- Job: back fin of a robot arowana. It stands on two rigid shells and must bend with the joint between them.
- Datum: that joint's axis; x aft, z up from the body's axis, fin in the middle plane.
- Back's line: z = 86 at x = -55, 78 at -20, 68 at 8, 54 at 35, 41 at 55.
- Front shell: clamps the tang of a 0.61 mm steel spine at x = -36. Its two rays end 6 mm or more ahead of the axis.
- Rear shell: socket at x = 37, 12.2 mm long, 7.1 deep, 5.2 wide at the neck and 6.6 under it. A second steel spine with three rays ends in it. For the tip of that steel, a slot 8.2 mm long and 1.1 wide goes on down to 8.7.
- Socket and front tang are parallel, and lean 13° aft of upright.
- Both spines are to be enclosed.
- Motion: ±30°, some 17,000 bends in a six-hour day.
- Room: x = -85 to 125, up to z = 120.
- Hands and transport cases push it over. Fresh water.
- 100 a year.

One fin across a moving joint must fold thousands of times a day, yet stand up in the water. I press tinted silicone round the two separate steel spines. Between them, over the axis, at least 12 mm of the fin is plain silicone, and all the bending happens there.

The web is 2.6 mm thick and carries twelve slanted rays; five hide steel. The root is a strip 5 mm thick that follows the back 1.2 mm above it, so it does not rub on the shells.

At the front the steel tang is clamped, so the silicone carries no screw load. At the rear a barbed key, 12 mm long and 7 mm deep, snaps into its socket. Its 6.4 mm barb has to squeeze through the 5.2 mm neck.

The silicone locks through holes in the steel, as a bond alone could peel. Pairs of 1.5 mm mould pins centre the steel rays and leave small holes. So the steel is not wholly enclosed: these holes reach it, the front tang is bare for its clamp, and the rear one stands 1.5 mm out of its key, where the mould holds it. Water gets to it there, so both spines must be of stainless steel.

CAD program (CadQuery, mm):

```python
"""Dorsal fin, drawn flat: x runs aft from the snout, y is up from the body's axis, z is across.
The joint's axis is at x = 540. The front shell is shell 2 here, the rear one shell 3."""

import math
import cadquery as cq

SIDES = (-1, 1)
SKIN = [(0, 3, 36, 43), (5, 11, 24, 47), (15, 18, 4, 51), (30, 26, -18, 55), (50, 34, -39, 60), (75, 42, -57, 65), (105, 48, -69, 70),
        (150, 52, -79, 76), (200, 54, -87, 83), (260, 54, -94, 89), (310, 53, -97, 91), (355, 50, -98, 92), (420, 44, -96, 91),
        (485, 36, -90, 86), (520, 31, -82, 78), (548, 27, -70, 68), (575, 21, -52, 54), (595, 15, -39, 41), (612, 9, -32, 35)]
JOINTS = [(336, 35, 50, 16.5, 0.18), (400, 35, 46.5, 18.5, 0.22), (476, 35, 37, 11.5, 0.2), (540, 30, 26.5, 3.5, 0.08)]
AXES = [j[0] for j in JOINTS]
LIP_AHEAD = 5
LIP_STEP = 3.2
TAIL_RINGS = (596, 604, 612)
SKIRT_FLARES = [60, 43, 40, 31]  # from that angle ahead of the beam, the outline of each joint's ball runs straight on
FIN_T = 2.6
FIN_ROOT_T = 5
KEY_BARB = 0.7
FIN_GAP = 1.2
STEEL_T, STEEL_RAY_W, STEEL_REACH, SPINE_W = 0.61, (3, 2), 0.8, 9  # width at root and tip; share of the silicone ray's length
SPINE_RISE = FIN_GAP + 2.2
KEYING_D = 4
TANG_BARE = 1.5
PIN_D, PIN_PITCH, PIN_END = 1.5, 30, 3  # pairs of mould pins centre every steel ray at that pitch or less, and leave small holes
DORSAL = [(464, 91), (491, 100), (523, 106), (560, 107), (600, 103), (632, 95), (651, 83), (646, 70), (630, 56), (606, 44)]
DORSAL_RAYS = (12, 0.2, 0.84)  # count; where the first and last one end along the rim
RIDGE_STEEL, FOLD_W = {2: (0, 2), 3: (6, 8, 10)}, 12
END_KEY_X = {3: 577}
END_KEY = (12, 7)
END_TANG_L = 8
TANG_X = 504
TANG_L = 36
TANG_DEPTH = 12.5
TANG_SCREW = (10, 8.5)


def along(rows, x):
    """The sizes at x, on smooth curves through the rows that never overshoot them."""
    k = min(max(sum(r[0] <= x for r in rows) - 1, 0), len(rows) - 2)
    rate = lambda i, c: (rows[i + 1][c] - rows[i][c]) / (rows[i + 1][0] - rows[i][0])

    def slope(i, c):
        p, q = rate(max(i - 1, 0), c), rate(min(i, len(rows) - 2), c)
        return 2 * p * q / (p + q) if p * q > 0 else 0

    h = rows[k + 1][0] - rows[k][0]
    t = (x - rows[k][0]) / h
    return tuple((1 + 2 * t) * (1 - t) ** 2 * rows[k][c] + t * (1 - t) ** 2 * h * slope(k, c) + t * t * (3 - 2 * t) * rows[k + 1][c]
                 + t * t * (t - 1) * h * slope(k + 1, c) for c in (1, 2, 3))


def skin(x):
    return along(SKIN, x)


def ball_size(k):
    """Sizes of the ball about joint k, and of the straight flare ahead of it."""
    axis, _, radius, *_ = JOINTS[k]
    _, low, high = skin(axis - LIP_AHEAD)
    mid, half = (low + high) / 2, (high - low) / 2 - LIP_STEP

    def size(x):
        ahead = (axis - x) / radius
        turn = min(math.asin(min(ahead, 1)), math.radians(SKIRT_FLARES[k]))
        share = (1 - ahead * math.sin(turn)) / math.cos(turn)
        return radius * share, mid - half * share, mid + half * share
    return size


def shell_size(k):
    """Sizes of the shell behind joint k: a ball under the lip ahead, a slight waist where that lip sweeps, then the skin."""
    axis, swing, radius, nose, slant = JOINTS[k]
    rows = [(x, *ball_size(k)(x)) for x in (axis - (nose + 3) * n / 4 for n in range(4, -1, -1))]
    _, _, low, high = rows[-1]
    swept = math.radians(swing + 2) - math.atan(slant) - math.asin(LIP_AHEAD / radius)
    waist = axis + radius * math.sin(swept)
    w, waist_low, waist_high = skin(waist)
    rows.append((waist, min(w, radius * math.cos(swept)), max(low - 2.5, waist_low), min(high + 2.5, waist_high)))
    rows += [(x, *skin(x)) for x in range(round(waist) + 18, TAIL_RINGS[-1], 9)]
    return lambda x: along(rows, x)


def fin_key(length, depth, out=4):
    """A barbed root along x that enters toward -y."""
    neck, barb = FIN_ROOT_T / 2, depth * 0.55
    half = [(out, neck), (-barb, neck), (-barb, neck + KEY_BARB), (-barb - 0.6, neck + KEY_BARB), (-depth, neck - KEY_BARB)]
    corners = half + [(y, -z) for y, z in half[::-1]]
    return cq.Workplane("YZ", origin=(-length / 2, 0, 0)).polyline(corners).close().extrude(length)


def ridge_seat(k):
    """Where a tang of the fin enters shell k, in the fin's plane; y points outward, the same way for all of the fin's tangs."""
    x = END_KEY_X.get(k, TANG_X)
    z0, z1 = (shell_size(2)(TANG_X + s * TANG_L / 2)[2] for s in SIDES)
    return cq.Location((x, shell_size(k)(x)[2], 0), (0, 0, 1), math.degrees(math.atan2(z1 - z0, TANG_L)))


def ray(root, tip, root_r, short=3):
    return cq.Solid.makeCone(root_r, FIN_T / 2 + 0.25, (tip - root).Length - short, root, (tip - root).normalized())


def steel_line(root, tip, end_x=math.inf):
    """Root and tip of the steel in a silicone ray; it ends at end_x at the latest."""
    return root, root + (tip - root) * min(STEEL_REACH, (end_x - root.x) / (tip.x - root.x))


def steel_ray(root, tip, start, widths):
    """The four corners of a steel ray that leaves its spine that far along."""
    way = (tip - root).normalized()
    aside, ends = cq.Vector(-way.y, way.x) * 0.5, (root + way * start, tip)
    return [ends[k] + aside * (widths[k] * s) for k, s in ((0, 1), (1, 1), (1, -1), (0, -1))]


def mould_pins(lines, start):
    """The pins that hold each steel ray in the middle of the mould, from that far along it to its tip."""
    places = []
    for root, tip in lines:
        way, span = (tip - root).normalized(), (tip - root).Length - PIN_END - start
        count = math.ceil(span / PIN_PITCH)
        places += [root + way * (start + span * n / count) for n in range(count + 1)]
    return cq.Workplane("XY").pushPoints(places).circle(PIN_D / 2).extrude(FIN_ROOT_T, both=True)


def steel_comb(corners, keying_holes, screw_holes=()):
    """Spine, rays and tang of a fin in one piece of spring steel, with every corner rounded."""
    corners = [b for a, b, c in zip(corners[-1:] + corners, corners, corners[1:] + corners[:1])
               if math.degrees((b - a).getAngle(c - b)) > 1]
    outline = cq.Sketch().polygon([*corners, corners[0]]).vertices().fillet(0.8)
    for d, place in [(KEYING_D, p) for p in keying_holes] + [(3.4, p) for p in screw_holes]:
        outline = outline.reset().push([(place.x, place.y)]).circle(d / 2, mode="s")
    return cq.Workplane("XY", origin=(0, 0, -STEEL_T / 2)).placeSketch(outline.reset()).extrude(STEEL_T)


def ridge_root(rise):
    """Points of the fin's root, that far off the back."""
    xs = [DORSAL[0][0] + (DORSAL[-1][0] - DORSAL[0][0]) * k / 10 for k in range(1, 11)]
    return [cq.Vector(x, skin(x)[2] + rise) for x in xs]


def ridge_rays():
    count, first, last = DORSAL_RAYS
    rim, foot = cq.Edge.makeSpline([cq.Vector(*p) for p in DORSAL]), cq.Edge.makeSpline(ridge_root(FIN_GAP + 2.6))
    return [(foot.positionAt(0.02 + 0.92 * k / (count - 1)), rim.positionAt(first + (last - first) * k / (count - 1))) for k in range(count)]


def ridge_steel(k):
    """The steel rays that stand on shell k; they end short of the fold over the next joint."""
    rays, fold = ridge_rays(), [*AXES, math.inf][k + 1] - FOLD_W / 2
    return [steel_line(*rays[n], fold) for n in RIDGE_STEEL[k]]


def strip(upper, lower, thickness):
    """A plate between two splines that both run aft."""
    return (
        cq.Workplane("XY")
        .spline(upper)
        .lineTo(lower[-1].x, lower[-1].y)
        .spline(lower[-2::-1], includeCurrent=True)
        .close()
        .extrude(thickness / 2, both=True)
    )


def ridge_skin():
    """Dorsal fin: a web with slanted rays, on a thick root that follows the back."""
    web = strip([cq.Vector(*p) for p in DORSAL], ridge_root(FIN_GAP + 1), FIN_T)
    low, high = ([a - cq.Vector(2, 0), *rest, b - (b - rest[-1]) * 0.2] for a, *rest, b in (ridge_root(FIN_GAP + h) for h in (0, 4.5)))
    fin = web.union(strip(high, low, FIN_ROOT_T))
    fin = fin.union(cq.Workplane("XY").newObject([ray(root, tip, 2.2, 4) for root, tip in ridge_rays()]))
    for k in END_KEY_X:
        fin = fin.union(cq.Workplane(obj=fin_key(*END_KEY).val().moved(ridge_seat(k))))
    return fin.cut(mould_pins([line for k in RIDGE_STEEL for line in ridge_steel(k)], SPINE_W))


def ridge_spine(k):
    """The steel that stands on shell k. On shell 2 its tang is screwed to the shell; on the other it stiffens a barbed key."""
    rays, screwed, place = ridge_steel(k), k not in END_KEY_X, ridge_seat(k)
    half, depth = (TANG_L / 2, TANG_DEPTH) if screwed else (END_TANG_L / 2, END_KEY[1] + TANG_BARE)
    on_tang = lambda along_x, out: cq.Vector(*(place * cq.Location((along_x, out, 0))).toTuple()[0])
    rise = lambda p: p.y - skin(p.x)[2]
    shoulder = lambda x, high=SPINE_RISE: on_tang(x, (high - rise(on_tang(x, 0))) / (rise(on_tang(x, 1)) - rise(on_tang(x, 0))))
    corners, middles = [], []
    for root, tip in rays:
        way, slope = (tip - root).normalized(), cq.Vector(1, skin(root.x + 0.5)[2] - skin(root.x - 0.5)[2]).normalized()
        start = SPINE_W / abs(slope.cross(way).z)
        corners += steel_ray(root, tip, start, STEEL_RAY_W)
        middles.append(root + way * (start / 2))
    corners.append(shoulder(half, SPINE_W) if screwed else root + slope * (STEEL_RAY_W[0] * 2))
    corners += [shoulder(half), on_tang(half, -depth), on_tang(-half, -depth), shoulder(-half), rays[0][0]]
    return steel_comb(corners, [(a + b) * 0.5 for a, b in zip(middles, middles[1:])], [on_tang(s * TANG_SCREW[0], -TANG_SCREW[1]) for s in SIDES if screwed])


fin = ridge_skin()
for k in RIDGE_STEEL:
    fin = fin.cut(ridge_spine(k))

result = fin
```
